- Sets the distance between two end plates, between which a robot's long wings swing.
- Each wing should have 1 mm of end play at either side. Welded beam and bonded wings vary in length, so the space needed at each beam end is 1 to 5 mm, 3 mm nominal.
- Beam end: a flat face, 76.2 mm square.
- Seven M8 screws cross the joint. From the face's centre, four are at ±27 mm across and ±24 mm up; three are on the vertical centre line at 0 and ±24 mm.
- Lifting the machine puts about 2 kN of shear on the joint.
- Outdoors, between coated aluminium parts.
- Yearly need: four.

The beam and wings are measured first, and the shim is then cut from the sheet thickness that fits, from 1 to 5 mm. The nominal one is 3.04 mm. One solid sheet is better than a stack: it has no loose leaves and adds only two contact faces.

It covers the whole 76.2 mm square. The screws then clamp over a full face, and the end plate cannot tip about a small pad. Clamping friction carries the lifting load.

All seven holes are 9 mm clearance holes, so the shim positions nothing sideways and needs no machining after cutting. Corners have a 2 mm radius.

The material is 5052-H32, uncoated. Aluminium against aluminium gives little corrosion, and a coating would add an uncertain thickness to a part whose only size that matters is its thickness.

CAD program (build123d, mm):

```python
"""End shim. x runs outward along the beam from its middle, y across, z up from its underside: the centre of the beam's end face is at (CAP_FACE, 0, 38.1)."""

from collections import namedtuple
from math import radians, tan
from build123d import *

X = Vector(1, 0, 0)
CUT, BOTH = Mode.SUBTRACT, (1, -1)
PITCH = {3: 0.5, 4: 0.7, 5: 0.8, 6: 1, 8: 1.25, 10: 1.5, 12: 1.75, 14: 1.5, 16: 1.5}
CLEARANCE = {3: 3.4, 4: 4.5, 5: 5.5, 6: 6.6, 8: 9, 10: 11}
SINK, POINT = 2.24, tan(radians(31))  # ISO 10642 head over thread; a drill's point over its radius
Drilled = namedtuple("Drilled", "at along d depth thread sink reamed through", defaults=(0, 0, False, True))


def clear(m, points, along, depth, sunk=False):
    """Clearance holes, from the side of the screw's head."""
    return [Drilled(Vector(p), along, CLEARANCE[m], depth, sink=SINK * m * sunk) for p in points]


def tapped(m, points, along, depth, through=False):
    return [Drilled(Vector(p), along, round(m - PITCH[m] + 0.01, 1), depth, thread=m, through=through) for p in points]


def drilled_depth(hole):
    """To the end of the full diameter: a blind thread has three pitches of hole under it."""
    return hole.depth + (0 if hole.through else 3 * PITCH[hole.thread])


BEAM = 76.2
BEAM_END = 1123
BEAM_CAP_T = 15.88
END_SHIM_T = 3.04  # under each end plate; chosen from 1 to 5, once beam and wings are built, for 1 of play at each end of a wing
CAP_FACE = BEAM_END - END_SHIM_T
END_T = 9.53
END_FACE = BEAM_END + END_T
END_HOLES = clear(8, [(END_FACE, i * 27, BEAM / 2 + j * 24) for i in BOTH for j in BOTH], -X, END_T)
STOP_BAR = (19.05, 38.1)
STOP_BAR_HOLES = clear(8, [(END_FACE + STOP_BAR[0], 0, BEAM / 2 + j * 24) for j in (1, 0, -1)], -X, STOP_BAR[0])
BEAM_CAP_TAPS = tapped(8, [(CAP_FACE, h.at.Y, h.at.Z) for h in END_HOLES + STOP_BAR_HOLES], -X, BEAM_CAP_T, True)


def prism(w, h, z0, z1, r=0, at=(0, 0), mode=Mode.ADD, plane=Plane.XY):
    """A rectangle with corner radius r, drawn on the plane and run from z0 to z1."""
    with BuildSketch(plane.offset(z0)) as outline:
        with Locations(at):
            RectangleRounded(w, h, r) if r else Rectangle(w, h)
    extrude(outline.sketch, z1 - z0, mode=mode)


def drill(holes):
    """Threads stand at their major diameter; a blind one ends in its core hole and the drill's point."""
    tools = []
    for h in holes:
        mouth, end = h.thread or h.d, drilled_depth(h)
        line = [(h.sink, 0), (h.d, (h.sink - h.d) / 2)] if h.sink else [(mouth, 0)]
        line += [(mouth, h.depth), (0, h.depth)] if h.through else [(mouth, h.depth), (h.d, h.depth), (h.d, end), (0, end + h.d / 2 * POINT)]
        tools.append(Plane(h.at, z_dir=h.along) * Solid.revolve(Face(Wire.make_polygon([(d / 2, 0, z) for d, z in [(0, 0), *line]])), 360, Axis.Z))
    for tool in tools:
        add(tool, mode=CUT)


with BuildPart() as shim:
    prism(BEAM, BEAM, CAP_FACE, BEAM_END, 2, (0, BEAM / 2), plane=Plane.YZ)
    drill(clear(8, [h.at for h in BEAM_CAP_TAPS], X, END_SHIM_T))

result = shim.part
```
